This floor closes the chassis trough of a mobile robot and carries its electrical units. Datum: base centre; x across, y to the rear.

- Trough walls meet it from below; outer faces x ±135.
- Four 30 mm posts stand on it at (±195, ±230), each pressing with 500 N.
- Surrounding covers have inner faces at x ±291 and y ±416, corner radius 14. Their M4 screws come from above at x ±278, y ±100 and ±300, and at y ±403, x 0 and ±180.
- Six units stand on top, each on two M4 screws: (±172, ±78), (±73, -125), (-168 and 28, -280), (47 and 173, -290), (165, 94 and 200).
- A scanner hangs below on two M4 screws at (-53 and -17, -384).
- Cables rise from motors at y 0 and the battery at y 346, within x ±80; sensor cables near (0, -200); lamp and bumper cables at (±195, -335) and (195, 325).

50 a year, indoors.

One flat plate can be floor, mounting panel and tie between the trough's walls. I cut it by laser from 4.76 mm S235, so every hole lies true to the others, and weld it to the trough.

The posts settle the thickness. Each stands 60 mm outside a wall: 500 N x 60 mm on a strip 100 mm wide gives 30,000 / 378 = 79 MPa. The same thickness holds nearly seven turns of M4, so covers and units screw straight in without nuts that nobody could reach.

The outline is 576 x 826 mm with 12 mm corners, which leaves about 3 mm to the covers all round.

An opening of 240 x 416 mm lets motor and battery cables up and gives access from above. It leaves 15 mm of plate out to each wall's outer face for the weld. A second one, 120 x 40 mm, serves the sensors. Three 12 mm holes take grommets for the thin leads. The scanner's two holes are plain, since its screws pass through.

The part in OpenSCAD (millimetres):

```openscad
// Mid deck.

$fn = 96;

PLATE = 4.76;
CLEAR_4 = 4.5;
BASE_W = 586;
BASE_L = 836;
CORNER = 16;
SIDE_SCREWS = [-300, -100, 100, 300];
END_SCREWS = [-180, 0, 180];
RIM_IN = 15;
BAY = [240, 416, 146];  // opening in the mid deck: width, length, place
SCANNER_THREADS = 36;
LOW_SCANNER_AT = [-35, -384];  // the scanner hangs under the mid deck
LEAD_HOLE = 12;
LEAD_X = 195;
DECK_LEADS = [[1, -335], [-1, -335], [1, 325]];
// each unit: its size, then its places as x, y, turn
DECK_UNITS = [
    [[140, 85, 40], [[172, 0, 90], [-172, 0, 90]]],  // Wheel drive
    [[180, 100, 45], [[-70, -280, 0]]],              // Navigation computer
    [[110, 90, 45], [[110, -290, 0]]],               // Safety controller
    [[130, 80, 65], [[0, -125, 0]]],                 // Contactor box
    [[90, 70, 40], [[165, 147, 90]]]                 // Converter
];
EAR = 8;  // from a unit's case to its screws
SIDES = [1, -1];

module rounded_rectangle(w, l, r) {
    offset(r = r)
        square([w - 2 * r, l - 2 * r], center = true);
}

module drilled(ats, d) {
    for (at = ats)
        translate(at)
            circle(d = d);
}

// The screws of a bought unit that is bolted down by a flange at each end.
module ears(size, d) {
    drilled([for (s = SIDES) [s * (size[0] / 2 + EAR), 0]], d);
}

module unit_screws(units, d) {
    for (unit = units, at = unit[1])
        translate([at[0], at[1]])
            rotate(at[2])
                ears(unit[0], d);
}

// Screws of the surrounding covers.
module rim_screws(d) {
    drilled([for (s = SIDES, y = SIDE_SCREWS) [s * (BASE_W / 2 - RIM_IN), y]], d);
    drilled([for (s = SIDES, x = END_SCREWS) [x, s * (BASE_L / 2 - RIM_IN)]], d);
}

module deck() {
    linear_extrude(PLATE)
        difference() {
            rounded_rectangle(BASE_W - 10, BASE_L - 10, CORNER - 4);
            translate([0, BAY[2]])
                rounded_rectangle(BAY[0], BAY[1], 12);
            translate([0, -195])
                rounded_rectangle(120, 40, 12);
            rim_screws(4);
            unit_screws(DECK_UNITS, 4);
            drilled([for (lead = DECK_LEADS) [lead[0] * LEAD_X, lead[1]]], LEAD_HOLE);
            translate(LOW_SCANNER_AT)
                drilled([for (s = SIDES) [s * SCANNER_THREADS / 2, 0]], CLEAR_4);
        }
}

deck();
```
